Lower half of a rehabilitation glove's table-top pump unit. Datum: centre, z = 0 on the table, in mm.

- Lid: 120 × 86, corners 14, meets at z = 32, rebated inside to 0.9 wall. Bosses end at z = 38, (±48.5, ±32.5); screws 2.9 × 9.5.
- Feet: 10 × 2, at (±36, ±29).
- Pump: in a 28.5 sleeve along y, axis x = −31, z = 19.5, centred on y = −21. Its saddle screws down at x = −50 and −12, z = 19.5.
- Valves, 15 high: two 13 × 20 at (−9.5, −2) and (10.5, −2); one 15 × 11 at (−0.25, −21.6). Clamp screw (0.5, −2), z = 20.4.
- Battery: 37 × 53 × 19 at x = 38. Clamp screws (38, ±32), z = 24.4.
- Openings: hose socket 11.6, front wall, x = −9.5, z = 30; USB-C (y = −9, z = 32.9) and jack (y = 8, z = 31.7), end wall.
- Pump vibrates; unit about 300 g. 20,000 a year.

Everything heavy sits on this shell, so it works as a chassis as well as a cover. ABS, injection moulded, puts all the seats into one part. The walls are 2 mm and lean 2.5° to leave the mould.

The floor lies at z = 4. Five posts, 6 mm across at the top, rise to the heights of saddle and clamps, with cored holes for the screws. Low 1.2 mm ribs fence in valves and battery, so the clamps only have to press down. Three curved ribs cradle the pump's sleeve 0.2 mm tight against rattling, and the middle one braces the saddle's posts. Two more ribs tie the battery clamp's posts to the front and back walls.

The lid's screws enter through deep wells from below. Their heads bear at z = 36, so a 9.5 mm screw reaches bosses that start at 38.

A lip 2 mm high fits inside the lid's rebate and lines up the seam. The three openings are notches open to that seam, so the sockets drop in from above and the mould needs no slides for them. Five slots in the floor let air in and out.

The part in CadQuery (millimetres):

```python
"""Bottom shell."""

import math
import cadquery as cq

UNIT_L = 120
UNIT_W = 86
UNIT_R = 14
FOOT_H = 2
SEAM = 32
WALL = 2
LIP = 2
RIB = 1.2
SHELL_DRAFT, PIN_DRAFT, PLAY = 2.5, 0.6, 0.15
FLOOR = FOOT_H + WALL


class LARGE:
    length, pilot, clear, boss = 9.5, 2.3, 3.2, 6


SHELL_SCREWS, SHELL_JOINT, WELL_D = (97, 65), 38, 6.4
PUMP_AT = (-31, -6, 19.5)
SLEEVE_D = 28.5
SLEEVE_L = 16
SADDLE_Y = -21
SADDLE_W = 10
SADDLE_SPAN = 38
SQUEEZE = 0.2
VALVE_X = (-9.5, 10.5)
VALVE_Y = -2
VALVE_W = 13
VALVE_H = 15
COIL_L = 20
STUB_L = 6
AIR_Z = 30
TEE_Y = -4
TEE_REACH = 8.5
VENT_COIL, VENT_HEAD = (15, 11), (6, 6.5)  # the vent valve lies across, before the other two: length and width of its frame; diameter and length of its head
BATTERY, BATTERY_X = (37, 53, 19), 38  # two 18500 cells side by side
CHOCK, CHOCKS = (10, RIB, FLOOR, FLOOR + 7), (-24, -18, 18, 24)  # ribs under the battery's inner side
PAD_FITTED = 1.4
CLAMP_SPAN = 64
VENTS, VENT, VENT_PITCH, VENT_AT = 5, (1.6, 14), 4, (0, 28)
SOCKET_D = 11.6
FLANGE_T = 1.6
SOCKET_DEPTH = 11.5
SNOUT_L = 5.5
POWER_Z = 34.5
USB_Y = -9
USB_OPENING = (9.6, 3.9)
JACK_Y = 8
JACK_OPENING = (6, 6.2)


def post(d, z0, z1, at=(0, 0), draft=PIN_DRAFT):
    """A boss or a core pin that is d across at its free end z1, and thicker at z0."""
    height = abs(z1 - z0)
    foot_r = d / 2 + height * math.tan(math.radians(draft))
    return cq.Solid.makeCone(foot_r, d / 2, height, cq.Vector(*at, z0), cq.Vector(0, 0, z1 - z0))


def pilot(s, mouth, floor, at):
    """The cored hole for a tapping screw: of the pilot's size a third of the screw's length in from the mouth."""
    way = math.copysign(1, floor - mouth)
    return post(s.pilot - 2 * (abs(floor - mouth) - s.length / 3) * math.tan(math.radians(PIN_DRAFT)), mouth - way, floor, at)


def rib(length, width, z0, z1, at=(0, 0)):
    """A rib of the given size at its free edge z1, and thicker at z0."""
    grow = 2 * abs(z1 - z0) * math.tan(math.radians(PIN_DRAFT))
    return (
        cq.Workplane("XY", origin=(*at, z0))
        .rect(length + grow, width + grow)
        .workplane(offset=z1 - z0)
        .rect(length, width)
        .loft()
    )


def corners(span):
    return [(x * span[0] / 2, y * span[1] / 2) for y in (-1, 1) for x in (-1, 1)]


def shell_body(z, inset=0, edge=0, start=SEAM):
    """The unit's shape from the seam to z, so far under its outside."""
    outline = cq.Sketch().rect(UNIT_L - 2 * inset, UNIT_W - 2 * inset).vertices().fillet(UNIT_R - inset)
    body = (
        cq.Workplane(cq.Plane((0, 0, start), (1, 0, 0), (0, 0, math.copysign(1, z - start))))
        .placeSketch(outline)
        .extrude(abs(z - start), taper=SHELL_DRAFT)
    )
    if edge:
        body = body.faces(">Z" if z > start else "<Z").edges().fillet(edge)
    return body


def wall_openings():
    """Hose socket, USB socket and jack: notches open toward the seam."""
    usb_z, jack_z = POWER_Z - 1.6, POWER_Z - 2.8
    depth = WALL + 3

    front = cq.Workplane("XZ", origin=(VALVE_X[0], -(UNIT_W / 2 - WALL - 1.5), AIR_Z))
    top = SOCKET_D / 2 + PLAY
    bottom = top - 6 * math.tan(math.radians(2))
    socket = front.circle(SOCKET_D / 2 + PLAY).extrude(depth).union(
        front.polyline([(-bottom, 0), (bottom, 0), (top, 6), (-top, 6)]).close().extrude(depth)
    )

    end = cq.Workplane("YZ", origin=(UNIT_L / 2 - WALL - 1.5, 0, 0))
    usb = end.center(USB_Y, usb_z).rect(*USB_OPENING).extrude(depth).edges("|X").fillet(0.9)
    jack = end.center(JACK_Y, jack_z).rect(*JACK_OPENING).extrude(depth).edges("|X").fillet(0.9)
    notches = (
        end.pushPoints([(USB_Y, SEAM + LIP / 2), (JACK_Y, SEAM + LIP / 2)])
        .rect(USB_OPENING[0] + 1.4, LIP)
        .extrude(depth)
    )
    return [socket, usb.union(jack).union(notches)]


SADDLE_SCREWS = [(PUMP_AT[0] + side * SADDLE_SPAN / 2, SADDLE_Y) for side in (-1, 1)]
BAR_SCREW = (sum(VALVE_X) / 2, VALVE_Y)
CLAMP_SCREWS = [(BATTERY_X, side * CLAMP_SPAN / 2) for side in (-1, 1)]
BAR_Z, CLAMP_Z = FLOOR + VALVE_H + PAD_FITTED, FLOOR + BATTERY[2] + PAD_FITTED
FLOOR_POSTS = [*((at, PUMP_AT[2]) for at in SADDLE_SCREWS), (BAR_SCREW, BAR_Z), *((at, CLAMP_Z) for at in CLAMP_SCREWS)]


def floor_pockets():
    """What is sunk in from under the bottom shell: the screws' wells."""
    return [post(WELL_D, 0, SHELL_JOINT - WALL, at) for at in corners(SHELL_SCREWS)]


MOUTH_Y = -UNIT_W / 2 - PLAY - FLANGE_T - SNOUT_L
SOCKET_END = SOCKET_DEPTH + 1.6
VENT_COIL_AT = -(VENT_COIL[0] + VENT_HEAD[1]) / 2


def make_battery():
    return cq.Workplane("XY").box(*BATTERY, centered=(True, True, False)).edges("|Y").fillet(BATTERY[2] / 2 - 0.3)


def add(body, tools):
    for tool in tools:
        body = body.union(tool)
    return body


def remove(body, tools):
    for tool in tools:
        body = body.cut(tool)
    return body


RELIEF_STEP = (MOUTH_Y + SOCKET_END + 0.5 - TEE_REACH + STUB_L - TEE_Y) / 2  # halfway from the first tee to the socket
VENT_Y = TEE_Y + RELIEF_STEP

cradle = SLEEVE_D / 2 - SQUEEZE
part = shell_body(FOOT_H, edge=4).union(shell_body(SEAM + LIP, WALL / 2 + PLAY / 2))
part = part.cut(shell_body(FLOOR, WALL, 2))
part = part.cut(
    cq.Workplane("XY", origin=(0, 0, SEAM))
    .rect(UNIT_L - 2 * WALL, UNIT_W - 2 * WALL)
    .extrude(LIP)
    .edges("|Z")
    .fillet(UNIT_R - WALL)
)
part = remove(part, wall_openings())

part = add(part, [rib(2 * cradle - 2, RIB, FLOOR, PUMP_AT[2] - 7, (PUMP_AT[0], SADDLE_Y + side * SADDLE_W / 2)) for side in (-1, 1)])
part = part.union(rib(SADDLE_SPAN, RIB, FLOOR, PUMP_AT[2] - 2, (PUMP_AT[0], SADDLE_Y)))  # braces the saddle's posts
part = part.cut(
    cq.Workplane("XZ", origin=(PUMP_AT[0], SADDLE_Y, PUMP_AT[2])).circle(cradle).extrude(SLEEVE_L / 2, both=True)
)

for x, y, length, width in [*((x, VALVE_Y, VALVE_W, COIL_L) for x in VALVE_X), (BATTERY_X, 0, *BATTERY[:2])]:  # fences round the valves and the battery
    part = add(part, [rib(max(length / 2, VALVE_W - 2), RIB, FLOOR, FLOOR + 2, (x, y + side * (width / 2 + RIB / 2 + 2 * PLAY))) for side in (-1, 1)])
part = add(part, [rib(RIB, COIL_L - 6, FLOOR, FLOOR + 3, (x + side * (VALVE_W / 2 + RIB / 2 + 2 * PLAY), VALVE_Y)) for x, side in zip(VALVE_X, (-1, 1))])
part = add(part, [rib(VALVE_X[1] - VALVE_X[0] - VALVE_W - 4 * PLAY, RIB, FLOOR, FLOOR + 3, (BAR_SCREW[0], VALVE_Y + side * (COIL_L / 2 - 2))) for side in (-1, 1)])

vent_x, vent_y = VALVE_X[1] + VENT_COIL_AT, VENT_Y
part = add(part, [rib(VENT_COIL[0] - 4, RIB, FLOOR, FLOOR + 3, (vent_x, vent_y + side * (VENT_COIL[1] / 2 + RIB / 2 + 2 * PLAY))) for side in (-1, 1)])
part = part.union(rib(RIB, VENT_COIL[1] - 4, FLOOR, FLOOR + 3, (vent_x + VENT_COIL[0] / 2 + RIB / 2 + 2 * PLAY, vent_y)))  # the saddle's post stops its other end

battery = make_battery().translate((BATTERY_X - 2 * PLAY, 0, FLOOR))
part = add(part, [rib(*CHOCK, (BATTERY_X - BATTERY[0] / 2, y)).cut(battery) for y in CHOCKS])
brace = (UNIT_W - BATTERY[1]) / 2 - WALL - 2 * PLAY  # from the battery's ends, through the clamp's posts, to the walls
part = add(part, [rib(RIB, brace, FLOOR, FLOOR + 12, (BATTERY_X, side * (UNIT_W / 2 - WALL - brace / 2))) for side in (-1, 1)])

part = add(part, [post(LARGE.boss, FLOOR, top, at) for at, top in FLOOR_POSTS])
part = remove(part, [pilot(LARGE, top, FLOOR + 1, at) for at, top in FLOOR_POSTS])
part = add(part, [post(WELL_D + 2 * 1.4, FLOOR, SHELL_JOINT, at) for at in corners(SHELL_SCREWS)])
part = remove(part, floor_pockets())
part = part.cut(
    cq.Workplane("XY", origin=(0, 0, SHELL_JOINT - 1.5 * WALL))
    .pushPoints(corners(SHELL_SCREWS))
    .circle(LARGE.clear / 2)
    .extrude(3 * WALL)
)
part = part.cut(
    cq.Workplane("XY", origin=(*VENT_AT, FOOT_H))
    .rarray(VENT_PITCH, 1, VENTS, 1)
    .slot2D(VENT[1], VENT[0], 90)
    .extrude(WALL, taper=-3)
)

result = part
```
